Cover the right wheel of a patrol robot, and give two people something to lift it by: 230 N upward on this fender, jerk included. The robot's centre of mass lies 100 mm behind the axle.

Axes: x from the centre plane, y forward from the axle, z from the floor. The tyre is 240 × 66, centred at x = 254, z = 120. The body's side stands near x = 190. Its upper part is two 3 mm shells that meet under the fender; they have 5.5 mm holes at about (y 94, z 230), (0, 270) and (−97, 227), for 4.2 × 13 screws from inside.

Below lies the tub, 3 mm thick, with 3.4 mm holes near (−36, 163) and (28, 158) for 2.9 mm screws from outside. Between tub and shells a gap of 9.7 mm, at z = 187 over the axle and falling 4.5° toward the nose, is open from y −88 to 149 and lets in spills. An oval trim plate, 28 × 96, lies on the crown at x = 234.

60 a year.

Lifting decides the structure. Thin shells shouldn't carry the robot, so the load goes to the tub through two lugs behind its wall: 230/2 = 115 N on each 2.9 mm screw when the hands grip midway between them, 4 mm behind the axle. But the robot hangs level only from a grip 100 mm behind the axle. There the lugs alone would take 230 × (100 + 28)/(36 + 28) = 460 N up on the rear screw and 230 N down on the front one. The rear screw in the shell, at y = −97, takes an unknown share of this, so the shell does help to carry the robot. A lifting test with 230 N at that grip has to prove lugs, screws and shell. Nor is it a safe hold: the lip slopes there by asin(100/131) = 50° and ends 12 mm further back, so fingers slide up toward the crown and the tail drops. Until the arch has a level handhold there, each person's other hand must hold up the tail, under the tub.

A 3 mm web lies flat on the shell inside the arch and hangs the lugs on its whole width. A rib along the web's foot stiffens it and fills the open gap against spills, but for 1 mm over it, behind the web, and 0.4 mm under it: it stops a splash, but doesn't seal.

The arch has a 141 mm radius, a 3 mm wall and 65 mm of reach, and droops 6° outward. A 10 mm lip at its outer edge stiffens it and gives fingers a hold; it clears the tyre by about 23 mm at the crown and 16 mm at the arch's front end.

Three posts of 16 mm take the screws from inside. They grip both shells and so tie them together. A recess 1.2 mm deep seats the oval plate.

Posts, lugs and arch point in different directions, which would need a mould with slides. PA12 printing makes them in one piece.

The model, in CadQuery:

```python
"""Right fender."""

import math
import cadquery as cq

WALL = 3
BOND = 0.2
BELT_Z, BELT_SLOPE, DIFFUSER_H, DIFFUSER_TAPE = 187, 4.5, 8, 1.5  # the light belt
SHELL_RIM = DIFFUSER_H / 2 + DIFFUSER_TAPE
SHOULDER_Z, SHOULDER_SLOPE = 312, 23.5
TUB_LEAN = 5
LINES = [  # stations 0 to 15 from tail to nose: x, y at the belt and at the shoulder
    (0, -458, 0, -356),
    (48, -456, 40, -353),
    (96, -444, 84, -344),
    (134, -428, 119, -329),
    (152, -394, 139, -302),
    (164, -348, 153, -270),
    (173, -300, 163, -236),
    (180, -245, 171, -198),
    (187, -165, 177, -138),
    (192, -60, 182, -55),
    (193, 45, 181, 35),
    (190, 130, 175, 108),
    (183, 186, 152, 166),
    (140, 209, 112, 197),
    (72, 214, 60, 203),
    (0, 215, 0, 204),
]
CREASES = [  # the shell's creases from the lowest up: station, height over the belt, depth under the straight wall
    [(0, 18, 0), (2, 18, 1), (4, 19, 1), (6, 22, 0), (7, 22, 0), (9, 18, 0), (15, 18, 0)],
    [(0, 43, 16), (2, 44, 16), (4, 46, 14), (5.5, 50, 11), (6.4, 55, 9), (6.8, 44, 3), (7.2, 28, 0), (7.6, 26, 0), (9, 24, 0), (15, 24, 0)],
    [(0, 170, 2), (1.3, 170, 6), (2.4, 163, 11), (3.5, 151, 12), (4.6, 129, 11), (5.5, 104, 10), (6.3, 71, 9), (6.8, 49, 3), (7.2, 33, 0), (7.6, 31, 0), (9, 30, 0), (15, 30, 0)],
    [(0, 190, 3), (1.3, 191, 6), (2.4, 186, 9), (3.4, 173, 8), (4.4, 151, 5), (5.4, 116, 2), (6.2, 86, 0), (6.9, 56, 0), (7.2, 38, 0), (7.6, 36, 0), (9, 36, 0), (15, 36, 0)],
]
FENDER_R, FENDER_Z, FENDER_ROOT, FENDER_W, FENDER_DROOP = 141, 139, 187, 65, 6
FENDER_WEB, FENDER_RIB = 3, (-3.8, 4.5)  # the rib lies between these heights over the belt
OVAL_X, OVAL_W, OVAL_L = 234, 28, 96
TAIL_LIGHT_END, NOSE_LIGHT_END = -88, 149
LIGHT_OUT = -0.8
LIGHT_IN = 6
LUG_SCREWS = [(9.25, -27), (9.875, -27)]  # rim screws in the fenders' lugs, reached between the spokes: station, height over the belt


def tilted(z, slope):
    """A plane through height z on the axle that falls toward the nose."""
    return cq.Plane(origin=(0, 0, z), xDir=(1, 0, 0), normal=(0, math.sin(math.radians(slope)), math.cos(math.radians(slope))))


BELT, SHOULDER = tilted(BELT_Z, BELT_SLOPE), tilted(SHOULDER_Z, SHOULDER_SLOPE)
STEPS = 4  # points of a line from one station to the next
SHELL_FLOWS = [(5, 9)]


def on_plane(plane, x, y):
    return cq.Vector(x, y, plane.origin.z - y * plane.zDir.y / plane.zDir.z)


def mix(a, b, t):
    return a + (b - a) * t


def fair(rows, rounds=2, mirrored=()):
    """Rows on the cubic spline that the given rows control. It runs on through both ends into its mirror image if some columns are mirrored."""
    def beyond(row, end):
        return [(-v if k in mirrored else v) if mirrored else 2 * e - v for k, (v, e) in enumerate(zip(row, end))]
    for _ in range(rounds):
        rows = [beyond(rows[1], rows[0]), *rows, beyond(rows[-2], rows[-1])]
        rows = [row for a, b, c in zip(rows, rows[1:], rows[2:])
                for row in ([(u + 6 * v + w) / 8 for u, v, w in zip(a, b, c)], [(v + w) / 2 for v, w in zip(b, c)])][:-1]
    return rows


def along(table):
    """A table by station, read at every point of the body's lines."""
    rows = fair(table, 4)
    stations, values = [row[0] for row in rows], []
    for i in range(STEPS * (len(LINES) - 1) + 1):
        k = min(max(sum(s <= i / STEPS for s in stations), 1), len(rows) - 1)
        t = (i / STEPS - stations[k - 1]) / (stations[k] - stations[k - 1])
        values.append([mix(a, b, t) for a, b in zip(rows[k - 1][1:], rows[k][1:])])
    return values


def tangents(line):
    """A line is the right half of a closed curve, from the centre plane round to the centre plane."""
    ends = [cq.Vector(-line[1].x, line[1].y, line[1].z), *line, cq.Vector(-line[-2].x, line[-2].y, line[-2].z)]
    return [(b - a).normalized() for a, b in zip(ends, ends[2:])]


def outward(line, up):
    return [t.cross(up).normalized() for t in tangents(line)]


def blend(before, corner, after, size):
    """Five lines that round off the edge between two faces."""
    rows = [(c + (a - c).normalized() * size, c, c + (b - c).normalized() * size) for a, c, b in zip(before, corner, after)]
    return [[mix(mix(a, c, t), mix(c, b, t), t) for a, c, b in rows] for t in (0, 0.25, 0.5, 0.75, 1)]


def sunk(lines, depth):
    """The lines of the surface that lies depth under the given one. The first line is a flat mouth; the last is a flat end."""
    def flat(line):
        return (line[-1] - line[0]).cross(cq.Vector(1, 0, 0)).normalized()
    middle = len(lines[0]) // 2
    hand = math.copysign(1, tangents(lines[0])[middle].cross(lines[-1][middle] - lines[0][middle]).x)
    axis = lines[-1][0] + lines[-1][-1] - lines[0][0] - lines[0][-1]
    first, last = (flat(line) * math.copysign(1, way * flat(line).dot(axis)) for line, way in ((lines[0], -1), (lines[-1], 1)))
    result = []
    for k, line in enumerate(lines):
        moved = []
        for i, (p, t) in enumerate(zip(line, tangents(line))):
            m = t.cross(p - lines[k - 1][i]).normalized() * hand if k else first
            n = t.cross(lines[k + 1][i] - p).normalized() * hand if k + 1 < len(lines) else last
            c = m.dot(n)
            if k:
                moved.append(p - (m + n) * (depth / (1 + c)))
            else:
                moved.append(p - (n - m * c) * (depth / (1 - c * c)))
        result.append(moved)
    return result


def ring(line):
    """The closed curve through a line and its mirror image, in six spans that meet smoothly."""
    points = [*line, *(cq.Vector(-p.x, p.y, p.z) for p in line[-2:0:-1])]
    count, half = len(points), len(line) - 1

    def slope(k):
        return ((points[(k + 1) % count] - points[k - 1]) * 8 - (points[(k + 2) % count] - points[k - 2])) * (1 / 12)
    knots = [round(half * share) for share in (0.11, 0.49, 0.81)]
    knots += [count - k for k in knots[::-1]]
    return cq.Wire.assembleEdges([
        cq.Edge.makeSpline([points[k % count] for k in range(a, b + 1)], tangents=[slope(a), slope(b % count)], parameters=list(range(b - a + 1)), scale=False)
        for a, b in zip(knots, [*knots[1:], knots[0] + count])])


def sides(rings, ruled=False):
    """The faces lofted through the rings, without the flat ends."""
    return [face for face in cq.Solid.makeLoft(rings, ruled).Faces() if face.geomType() != "PLANE"]


def skin(lines, smooth=()):
    """A solid lofted through the lines: straight from each to the next, but flowing through each (first, last) of smooth."""
    rings, flows, k = [ring(line) for line in lines], dict(smooth), 0
    faces = [cq.Face.makeFromWires(rings[0]), cq.Face.makeFromWires(rings[-1])]
    while k < len(rings) - 1:
        last = flows.get(k, k + 1)
        faces += sides(rings[k:last + 1], last == k + 1)
        k = last
    return cq.Solid.makeSolid(cq.Shell.makeShell(faces)).fix()


def prism(plane, points, start, end):
    return cq.Workplane(plane).workplane(offset=start).polyline(points).close().extrude(end - start)


def block(plane, x, y, width, height, start, end):
    return cq.Workplane(plane).workplane(offset=start).center(x, y).rect(width, height).extrude(end - start)


def beyond(plane, height=0, way=1):
    """All that lies on one side of a plane."""
    return block(plane, 0, 0, 1400, 1400, height, height + way * 700)


def facing(point, normal):
    """A plane on the skin that looks outward, its x level and its y upward."""
    return cq.Plane(origin=point, xDir=cq.Vector(0, 0, 1).cross(normal), normal=normal)


PLAN = fair(LINES, mirrored=(0, 2))
BELT_LINE = [on_plane(BELT, row[0], row[1]) for row in PLAN]
BELT_OUT = outward(BELT_LINE, BELT.zDir)


def over_belt(point):
    return (point - BELT.origin).dot(BELT.zDir)


def at_height(low, high, height):
    """The line at this height over the belt, on the straight face between two lines."""
    return [mix(a, b, (height - over_belt(a)) / (over_belt(b) - over_belt(a))) for a, b in zip(low, high)]


def shoulder(x, y, rise=0.0006):
    """The shell's top: a plane that flattens out into the deck of the nose."""
    return on_plane(SHOULDER, x, y) + cq.Vector(0, 0, rise * max(y - 50, 0) ** 2)


def shell_lines(depth):
    edge = [shoulder(row[2], row[3]) for row in PLAN]
    creases = [[mix(p, e, h / over_belt(e)) - n * d for p, e, n, (h, d) in zip(BELT_LINE, edge, BELT_OUT, along(table))] for table in CREASES]
    seat = [shoulder(p.x * 0.72, mix(-90, p.y, 0.72), 0.0016) for p in edge]
    crown = [on_plane(SHOULDER, p.x * 0.4, mix(-90, p.y, 0.4)) for p in edge]
    return sunk([at_height(BELT_LINE, creases[0], -10), *creases, *blend(creases[-1], edge, seat, 8), seat, crown], depth)


def shell_body(depth):
    return skin(shell_lines(depth), SHELL_FLOWS)


def tub_wall(height):
    """The tub's bumper band at a height over the belt."""
    return [p + (BELT.zDir + n * math.tan(math.radians(TUB_LEAN))) * height for p, n in zip(BELT_LINE, BELT_OUT)]


def spot(body, start, way):
    """Where a ray from outside meets a body, as a plane that looks outward."""
    inside = cq.Edge.makeLine(start, start + way * 150).intersect(body)
    point = min((v.Center() for v in inside.Vertices()), key=lambda p: (p - start).Length)
    vertex = cq.Vertex.makeVertex(*point.toTuple())
    normal = min(body.Faces(), key=lambda f: f.distance(vertex)).normalAt(point)
    return facing(point, normal * -math.copysign(1, normal.dot(way)))


def lug_screw_planes():
    band, planes = skin([tub_wall(10), tub_wall(-40)]), []
    for station, height in LUG_SCREWS:
        k, wall = int(station * STEPS), tub_wall(height)
        middle = mix(wall[k], wall[k + 1], station * STEPS - k)
        planes.append(spot(band, middle + BELT_OUT[k] * 20, -BELT_OUT[k]))
    return planes


def fender_screw_planes():
    """On the inside of the right wall, looking into the body."""
    places = [(131 * math.cos(math.radians(a)), FENDER_Z + 131 * math.sin(math.radians(a))) for a in (44, 90, 138)]
    body = shell_body(WALL)
    return [facing(p.origin, -p.zDir) for p in (spot(body, cq.Vector(300, y, z), cq.Vector(-1, 0, 0)) for y, z in places)]


def peg(plane, d, start, end):
    return cq.Workplane(plane).workplane(offset=start).circle(d / 2).extrude(end - start)


def lug(plane):
    """Lies inside the tub behind a rim screw; its lower edge leads it in."""
    across = cq.Plane(origin=plane.origin, xDir=plane.yDir, normal=plane.xDir)
    return (
        block(plane, 0, 12, 14, 36, -20, 0)
        .edges(cq.selectors.ParallelDirSelector(plane.zDir))
        .fillet(5)
        .cut(prism(across, [(1, 0), (-7, 0), (-7, -WALL - 2.2)], -8, 8))
    )


FENDER_AXIS = cq.Plane(origin=(FENDER_ROOT, 0, FENDER_Z), xDir=(0, 1, 0), normal=(math.cos(math.radians(FENDER_DROOP)), 0, -math.sin(math.radians(FENDER_DROOP))))


def oval(grow, depth, height):
    """The oval on the fender's crown, between a depth under its skin and a height over it."""
    band = peg(FENDER_AXIS, 2 * (FENDER_R + height), 0, 80).cut(peg(FENDER_AXIS, 2 * (FENDER_R - depth), -1, 81))
    outline = (
        cq.Workplane("XY", origin=(OVAL_X, 0, FENDER_Z + 80))
        .rect(OVAL_W + 2 * grow, OVAL_L + 2 * grow)
        .extrude(120)
        .edges("|Z")
        .fillet(OVAL_W / 2 + grow - 0.2)
    )
    return band.intersect(outline)


def fender_arch():
    """The bare arch: it flares out into the body at its root and has a lip at its outer end."""
    r, w = FENDER_R, FENDER_W
    root = [cq.Workplane(cq.Plane(origin=(x, 0, FENDER_Z), xDir=(lean, 0, -1), normal=(1, 0, lean))).circle(r + flare).val()
            for x, lean, flare in ((186, 0.07, 14), (194.5, 0.07, 7), (198, 0.02, 2))]
    arch = [cq.Workplane(cq.Plane(origin=FENDER_AXIS.origin + FENDER_AXIS.zDir * z, xDir=-FENDER_AXIS.yDir, normal=FENDER_AXIS.zDir)).circle(r - depth).val()
            for depth, z in ((0, 16), (0, w - 2.5), (0.7, w - 0.7), (2.5, w), (10, w), (10, w - 3), (3, w - 3), (3, -24))]
    faces = [
        *sides([*root, arch[0]]),
        *sides(arch[0:2], ruled=True),
        *sides(arch[1:4]),
        cq.Face.makeFromWires(arch[3], [arch[4]]),
        *sides(arch[4:6], ruled=True),
        cq.Face.makeFromWires(arch[6], [arch[5]]),
        *sides(arch[6:8], ruled=True),
        *sides([arch[7], root[0]], ruled=True),
    ]
    return cq.Workplane(obj=cq.Solid.makeSolid(cq.Shell.makeShell(faces)).fix())


def fender_rib(between_lights):
    """A flat band along the belt line, between the lights."""
    outer, inner = ([p - n * depth + BELT.zDir * FENDER_RIB[0] for p, n in zip(BELT_LINE, BELT_OUT)] for depth in (2 * LIGHT_OUT, LIGHT_IN))
    band = cq.Solid.extrudeLinear(ring(outer), [ring(inner)], BELT.zDir * (FENDER_RIB[1] - FENDER_RIB[0]))
    return cq.Workplane(obj=band).intersect(prism(BELT, between_lights, -10, 10))


def make_right_fender():
    r = FENDER_R
    ends = (TAIL_LIGHT_END + 0.3, NOSE_LIGHT_END - 0.3)
    between_lights = [(170, ends[0]), (210, ends[0]), (210, ends[1]), (170, ends[1])]
    under_arch = beyond(BELT, SHELL_RIM).union(prism(BELT, between_lights, FENDER_RIB[0], SHELL_RIM))
    inside_arch = peg(FENDER_AXIS, 2 * r - 2, -30, 30)
    screws = fender_screw_planes()

    fender = fender_arch().cut(beyond(tilted(BELT_Z + 2, BELT_SLOPE + 1), 0, -1))
    # the web behind the wheel hangs the lugs on the whole arch
    web = cq.Workplane(obj=shell_body(-BOND - FENDER_WEB)).intersect(inside_arch.intersect(under_arch))
    fender = fender.union(web)
    for p in screws:
        fender = fender.union(peg(p, 16, -WALL - 13, -1).intersect(inside_arch))
    fender = fender.cut(cq.Workplane(obj=shell_body(-BOND)))
    fender = fender.union(fender_rib(between_lights))  # stiffens the web and closes the belt's gap
    for p in lug_screw_planes():  # the robot is lifted by its fenders, and hangs on these lugs
        fender = (
            fender
            .union(block(BELT, 184, BELT.toLocalCoords(p.origin).y, 10, 18, *FENDER_RIB))
            .union(lug(p).intersect(block(p, 0, 0, 20, 80, -11, -WALL - BOND)))
            .cut(peg(p, 2.3, -16, 0))
        )
    fender = fender.cut(oval(1.2, 1.2, 3))
    for p in screws:
        fender = fender.cut(peg(p, 3.4, -WALL - 11.5, 0))
    return fender


result = make_right_fender()
```
